- Purpose: stiffen the bracket by which a hydraulic cylinder tilts a round fan duct. Two gussets serve each bracket.
- Datum: the duct's axis, seen along it.
- Duct: steel shell, 388 mm outside radius, 6 mm wall.
- Bracket shelf: level steel plate, its top 12 mm below the axis, reaching out to 498 mm from the axis.
- Cylinder pin: 466 mm out and 60 mm below the axis, under the shelf. Along the duct it lies between the gussets' middles, 3 mm from the one nearer the oil fitting and 42 mm from the other.
- Cylinder force: up to 16.3 kN, pushing or pulling. Its line leans along the duct as the duct tilts: at the lowest tilt the push points 41.5° from square to the shelf, toward the oil fitting.
- An oil fitting of 56 mm diameter stands on the duct 47 mm along from the nearer gusset.
- Quantity: 120 a year.

The cylinder acts 78 mm outside the shell, so 16.3 kN puts 1.27 kN m into each bracket. A bare shelf would pass that into a 6 mm wall along one thin line. The gusset stands on the shelf and follows the shell up to 15° above the axis, which spreads the moment over 114 mm of arc.

I cut it by laser from 8 mm S355 and weld it to shell and shelf. The pin lies almost under one gusset, and at the lowest tilt the cylinder leans toward that one's side. With the pin 44 mm below the middle of the shelf's thickness, that gusset takes (42 × cos 41.5° + 44 × sin 41.5°) / 45 = 1.35 times the cylinder's force, so 1.71 kN m; at its 112 mm root that is about 102 MPa, under a third of the steel's yield strength.

The moment falls to nothing toward the pin, so the top edge slopes down to 10 mm at the outer end. That end stops 6 mm short of the shelf's edge and leaves a ledge for the weld. At 8 mm thick it also stays clear of the oil fitting.

CAD program (build123d, mm):

```python
"""Clevis gusset."""

from math import acos, cos, radians, sin, sqrt, tan
from build123d import *

BARREL_R = 388
ROD_EYE = (-233, -60)
EAR_H = 40
GUSSET_T = 8
LUG_T = 10
LUG_GAP = 32
PIN_GRIP = LUG_GAP + 2 * LUG_T
TILT_RAM_Y = 466
VIA = "via"


def polar(r, angle, centre=(0, 0)):
    return centre[0] + r * cos(radians(angle)), centre[1] + r * sin(radians(angle))


def outline(points):
    """A face through corners (x, y), rounded corners (x, y, radius) and points (x, y, VIA) that an arc passes."""
    stops = []
    for before, (x, y, *how), after in zip([points[-1], *points], points, [*points[1:], points[0]]):
        here = Vector(x, y)
        if how and how[0] != VIA:
            a, b = ((Vector(p[:2]) - here).normalized() for p in (before, after))
            half, r = acos(a.dot(b)) / 2, how[0]
            stops += [(here + a * (r / tan(half)), False), (here + (a + b).normalized() * (r / sin(half) - r), True), (here + b * (r / tan(half)), False)]
        else:
            stops.append((here, bool(how)))
    edges = []
    for (before, _), (here, via), (after, arc_follows) in zip([stops[-1], *stops], stops, [*stops[1:], stops[0]]):
        if via:
            edges.append(Edge.make_three_point_arc(before, here, after))
        elif not arc_follows:
            edges.append(Edge.make_line(here, after))
    with BuildSketch(mode=Mode.PRIVATE) as face:
        add(Face(Wire(edges)))
    return face.sketch


CLEVIS_W = ROD_EYE[1] + EAR_H  # the underside of the shelf that the rod's ears hang from
CLEVIS_ROOT, CLEVIS_END = sqrt(BARREL_R**2 - (CLEVIS_W + GUSSET_T) ** 2), TILT_RAM_Y + PIN_GRIP / 2 + 6

low = CLEVIS_W + GUSSET_T
with BuildPart() as gusset:
    extrude(outline([(CLEVIS_ROOT, low), (CLEVIS_END - 6, low), (CLEVIS_END - 6, low + 10), polar(BARREL_R + 10, 15), polar(BARREL_R, 15), (*polar(BARREL_R, 7), VIA)]), GUSSET_T)

result = gusset.part
```
